- Tread, sidewalls and beads of a scooter's tubeless front tyre, 200,000 a year. Datum: the wheel's axis and the tyre's middle plane.
- Rim: seats 165.1 mm across at ±21.5 mm, tapering 5° inward to their inner edges at ±14.5 mm; flanges 176 mm across, outer faces at ±25 mm.
- A 0.5 mm cord ply carries the pressure. Its outer face is at 121.8 mm radius at the crown and ±26.8 mm at the widest place, 102 mm from the axis. It turns up round a steel hoop in each bead (bore 168.3 mm, section 2.1 × 4 mm, middle at ±17.8 mm).
- An airtight skin, 0.8 mm thick, covers the ply's inside and runs on to the bead's toe, where its inner face is at ±14.5 mm.
- Fork: room for 285 mm across and 70 mm wide.
- 3.8 bar, 981 N on the road, 490 N sideways in a corner.
- Wet roads, kerbs, sunlight. The rider must see when the tread is worn out.

One natural rubber compound makes tread, sidewalls and beads. It is cured in a single heat with the ply, hoops and skin inside, which bonds them all. The mould parts at the crown, so the grooves are kept shallow enough to strip.

Outside, the tyre is 255 mm across and 60 mm wide, clear of the fork. That puts 5.7 mm of rubber over the ply at the crown and 3.2 mm at the widest place. Grooves up to 2.5 mm deep still leave 3.2 mm above the cords at the crown and about 2.6 mm towards the shoulder.

Each side has 14 long and 14 short swept grooves and a band of small studs on the shoulder. Four bars cross the grooves on each side, about 0.7 mm high near the crown and under 0.4 mm towards the shoulder; the tread is worn out when it is level with them.

The bead's bore is 0.8 mm under the rim's seat, so the rubber between hoop and seat is squeezed and seals.

CAD program (CadQuery, mm):

```python
"""Tyre casing. Tread, sidewalls and beads are one rubber, cured in one heat with liner, ply and wires."""

import cadquery as cq
from math import cos, radians, sin, sqrt, tan

SEAT_R, SEAT_TAPER = 165.1 / 2, 5  # 6.5 inch bead seat
FLANGE_R, FLANGE_Z, FLANGE_T = 88, 25, 3.5
HEEL_Z, HEEL_RADIUS = FLANGE_Z - FLANGE_T, 2
TOE_Z = 14.5
TOE_R = SEAT_R - (HEEL_Z - TOE_Z) * tan(radians(SEAT_TAPER))
TYRE_R, TYRE_W, CROWN_RADIUS, WIDEST_R = 127.5, 60, 31, 102  # inflated, the tyre stands 45 over its seat, where the size code, 60/70-6.5, gives 42
CROWN_T, SHOULDER_T, SHOULDER_UP, SIDE_T, BEAD_GRIP = 7, 5.5, 50, 4.5, 0.4
BUTYL_T, CORD_T, TURN_UP_SINK = 0.8, 0.5, 2.15  # the airtight liner, the ply, and the ply's turned-up edge from the tyre's inner face
CORD_SINK, TOE = BUTYL_T + CORD_T / 2, TOE_R - BEAD_GRIP
LIP = (FLANGE_R + 1.3, FLANGE_Z - 0.7)
BEAD_TOP, BEAD_LEAN = (FLANGE_R + 4.7, FLANGE_Z - 4.2), 48
PITCHES, FIRST_GROOVE, GROOVE_DEPTH = 14, -5, 2.5
LONG_GROOVE = [(0, 50.5, 0.8, 0.8), (3, 47, 3.4, 1.6), (8, 34, 3.8, 2.2), (14, 22.5, 3.6, GROOVE_DEPTH),
               (21, 13, 3.3, GROOVE_DEPTH), (29, 7, 2.9, GROOVE_DEPTH), (38, 4.5, 2.2, GROOVE_DEPTH)]
SHORT_GROOVE = [(13, 50.5, 0.8, 0.8), (15.5, 48, 3, 1.6), (20, 38.5, 2.9, 2.2), (25.5, 29.5, 1.8, 2.2)]
BAND_FROM, BAND_TO, BAND_SINK = 41, 58.5, 0.2  # the studded shoulder, in degrees up the crown
LINE_W, VENT_UP = 0.4, 12
PIPS, FIRST_PIP, PIP_R, PIP_D = 8, -10, (95, 108), 0.8  # left on the sidewall by the mould's vents
WEAR_BARS, FIRST_BAR, BAR_ANGLE, BAR_H = 4, -24.5, 1.2, 0.8  # across the grooves: the tread is worn out when it is level with them
STUD_ROWS, STUD_ROW, STUDS_A_PITCH, STUD_W, STUD_H, STUD_ROOT = 6, 1.45, 16, 1.1, 0.5, 0.05
PITCH = 360 / PITCHES
WIRE_D, WIRE_TURNS, WIRE_R = 1, 3, 85.2  # the bead's hoop is one bronze-plated wire in two layers, so many turns wide
WIRE_W, WIRE_H = 2 * WIRE_D + 0.1, (WIRE_TURNS + 1) * WIRE_D
WIRE_Z = TOE_Z + BUTYL_T + CORD_T + WIRE_H / 2
AXIS = (0, 0, 0), (0, 0, 1)


def crown(up, sink=0):
    """(r, z) on the tread, so many degrees up from the middle plane."""
    return TYRE_R - CROWN_RADIUS + (CROWN_RADIUS - sink) * cos(radians(up)), (CROWN_RADIUS - sink) * sin(radians(up))


def on_tread(around, up, sink=0):
    """A plane on the tread: z out of the rubber, x round the wheel."""
    r, z = crown(up, sink)
    c, s = cos(radians(around)), sin(radians(around))
    return cq.Plane(origin=(r * c, r * s, z), xDir=(-s, c, 0),
                    normal=(cos(radians(up)) * c, cos(radians(up)) * s, sin(radians(up))))


def groove(rows):
    places = [on_tread(around, up) for around, up, *_ in rows]
    wires = []
    for k, (place, (*_, width, depth)) in enumerate(zip(places, rows)):
        way = places[min(k + 1, len(rows) - 1)].origin - places[max(k - 1, 0)].origin
        across = place.zDir.cross(way).normalized()
        corners = [(-0.3 * width, -depth), (0.3 * width, -depth), (0.6 * width, depth / 2), (-0.6 * width, depth / 2)]
        wires.append(cq.Wire.makePolygon([place.origin + across * x + place.zDir * y for x, y in corners], close=True))
    return cq.Solid.makeLoft(wires)


def layer(sink):
    """Four places on a line that runs so far outside the tyre's inner face: above the bead, widest, shoulder and crown."""
    foot = BEAD_TOP[0] - sink * cos(radians(BEAD_LEAN)), BEAD_TOP[1] + sink * sin(radians(BEAD_LEAN))
    return foot, (WIDEST_R, TYRE_W / 2 - SIDE_T + sink), crown(SHOULDER_UP, SHOULDER_T - sink), crown(0, CROWN_T - sink)


def carcass_line(start):
    """The ply's middle, from the radius start on the bead's inner side, up the sidewall to the crown."""
    foot, widest, shoulder, middle = layer(CORD_SINK)
    bead = cq.Wire.makePolygon([(start, TOE_Z + CORD_SINK), (FLANGE_R - 0.5, TOE_Z + CORD_SINK), foot]).fillet(2.5)
    return bead.Edges() + [
        cq.Edge.makeThreePointArc(foot, widest, shoulder),
        cq.Edge.makeTangentArc(middle, (0, 1), shoulder),
    ]


def cord_line():
    """The same, but round the bead wire and up the sidewall again."""
    under, half = WIRE_R - (WIRE_W + CORD_T) / 2, (WIRE_H + CORD_T) / 2
    foot, widest, shoulder, _ = layer(TURN_UP_SINK)
    hoop = cq.Wire.makePolygon([(under, WIRE_Z - half), (under, WIRE_Z + half), (FLANGE_R + 0.8, WIRE_Z + half), foot])
    side = cq.Edge.makeThreePointArc(foot, widest, shoulder)
    turn_up = cq.Edge.makeThreePointArc(foot, side.positionAt(0.25), side.positionAt(0.5))
    return cq.Wire.assembleEdges(carcass_line(under) + hoop.Edges() + [turn_up])


def cord_section():
    """The upper half of the ply; its edge ends level with its widest place."""
    outline = cord_line().offset2D(CORD_T / 2, "intersection")[0]
    level = layer(CORD_SINK + CORD_T / 2)[1][1]
    return (
        cq.Sketch()
        .face(cq.Wire.assembleEdges(outline.Edges()))
        .push([(TYRE_R / 2, level / 2)])
        .rect(TYRE_R, level, mode="i")
        .reset()
    )


def sidewall():
    return cq.Edge.makeThreePointArc(crown(BAND_TO, -BAND_SINK), (WIDEST_R, TYRE_W / 2), LIP)


def casing_section():
    """The upper half of tread, sidewall and bead, round the ply and the wire."""
    toe = TOE, TOE_Z + BUTYL_T
    band = cq.Wire.makePolygon([crown(BAND_FROM), crown(BAND_FROM, BAND_SINK), crown(BAND_TO, BAND_SINK), crown(BAND_TO, -BAND_SINK)])
    heel = cq.Wire.makePolygon([LIP, (FLANGE_R + 0.6, HEEL_Z), (SEAT_R - BEAD_GRIP, HEEL_Z), toe]).fillet(HEEL_RADIUS)
    bead = cq.Wire.makePolygon([toe, (WIRE_R, toe[1]), (WIRE_R, TOE_Z + CORD_SINK)])
    outline = cq.Wire.assembleEdges(
        [cq.Edge.makeThreePointArc(crown(0), crown(BAND_FROM / 2), crown(BAND_FROM))]
        + band.Edges()
        + [sidewall()]
        + heel.Edges()
        + bead.Edges()
        + carcass_line(WIRE_R)
        + [cq.Edge.makeLine(layer(CORD_SINK)[3], crown(0))]
    )
    return (
        cq.Sketch()
        .face(outline)
        .face(cord_section(), mode="s")
        .push([(WIRE_R, WIRE_Z)])
        .rect(WIRE_W, WIRE_H, mode="s")
        .reset()
        .clean()
    )


def line_section():
    """The fitting line beside the flange, and the fine vent line on the tread."""
    return cq.Sketch().push([sidewall().positionAt(0.92), crown(VENT_UP)]).rect(LINE_W, LINE_W, angle=60).reset()


def shoulder_studs(grooves):
    """The small pyramids on one pitch of a shoulder, in staggered rows, clear of the grooves."""
    corner, tip = STUD_W / sqrt(2), (0, 0, STUD_H + STUD_ROOT)
    base = [(corner, 0, 0), (0, corner, 0), (-corner, 0, 0), (0, -corner, 0)]
    outlines = [base] + [[base[k - 1], base[k], tip] for k in range(4)]
    stud = cq.Solid.makeSolid(cq.Shell.makeShell(
        [cq.Face.makeFromWires(cq.Wire.makePolygon(points, close=True)) for points in outlines]))
    sink = CROWN_RADIUS - (CROWN_RADIUS - BAND_SINK) * cos(radians(BAND_TO - BAND_FROM) / 2) + STUD_ROOT
    studs = []
    for row in range(STUD_ROWS):
        for k in range(STUDS_A_PITCH):
            plane = on_tread((k + row % 2 / 2 + 0.25) * PITCH / STUDS_A_PITCH, (BAND_FROM + BAND_TO) / 2, sink)
            place = cq.Location(plane) * cq.Location((0, (row - (STUD_ROWS - 1) / 2) * STUD_ROW, 0))
            position = place.toTuple()[0]
            point = cq.Vertex.makeVertex(*position)
            if not any(g.isInside(cq.Vector(position)) or g.distance(point) < 0.8 * STUD_W for g in grooves):
                studs.append(stud.moved(place))
    return studs


def tread_pitch():
    """One pitch of the tyre's upper half."""
    grooves = [groove(rows).moved(cq.Location((0, 0, 0), (0, 0, 1), k * PITCH))
               for k in (-1, 0, 1) for rows in (LONG_GROOVE, SHORT_GROOVE)]
    studs = shoulder_studs(grooves)
    lines = cq.Workplane("XZ").placeSketch(line_section()).revolve(PITCH, (0, 0, 0), (0, 1, 0))
    return (
        cq.Workplane("XZ")
        .placeSketch(casing_section())
        .revolve(PITCH, (0, 0, 0), (0, 1, 0))
        .union(lines)
        .cut(cq.Workplane().newObject(grooves))
        .union(cq.Workplane().newObject(studs))
        .solids()
        .val()
    )


def bars_and_pips():
    """Each with its angle round the wheel."""
    bar = (
        cq.Workplane("XZ")
        .polyline([crown(up, GROOVE_DEPTH - BAR_H) for up in (4, 17, 30, 43)] + [crown(up, GROOVE_DEPTH + BAR_H) for up in (43, 23, 4)])
        .close()
        .revolve(BAR_ANGLE, (0, 0, 0), (0, 1, 0))
    )
    pips = (
        cq.Workplane("XY", origin=(0, 0, TYRE_W / 2))
        .pushPoints([(r, 0) for r in PIP_R])
        .circle(PIP_D / 2)
        .extrude(-2)
    )
    return [(first + 360 / count * k, solid)
            for mark, count, first in ((bar, WEAR_BARS, FIRST_BAR), (pips, PIPS, FIRST_PIP))
            for k in range(count) for solid in mark.solids().vals()]


def is_end(face):
    """Whether the face is one of the two ends of a pitch."""
    return face.geomType() == "PLANE" and abs(face.normalAt().z) < 0.01 and face.Area() > 100


def all_round(pitch):
    """The faces of one pitch, patterned round the wheel without its two ends, with the bars and pips that fall on each."""
    marks, faces = bars_and_pips(), []
    for start in (FIRST_GROOVE + k * PITCH for k in range(PITCHES)):
        here = [mark.rotate(*AXIS, angle - start) for angle, mark in marks if (angle - start) % 360 < PITCH]
        skin = (pitch.fuse(*here) if here else pitch).Faces()
        faces += cq.Compound.makeCompound([face for face in skin if not is_end(face)]).rotate(*AXIS, start).Faces()
    return faces


def far_side(shape):
    """The mirror image of the near side, half a pitch on."""
    return shape.mirror("XY").rotate(*AXIS, PITCH / 2)


near = [face for face in all_round(tread_pitch()) if max(vertex.Z for vertex in face.Vertices()) > 0.01]
far = far_side(cq.Compound.makeCompound(near)).Faces()

result = cq.Workplane(obj=cq.Solid.makeSolid(cq.Shell.makeShell(near + far)))
```
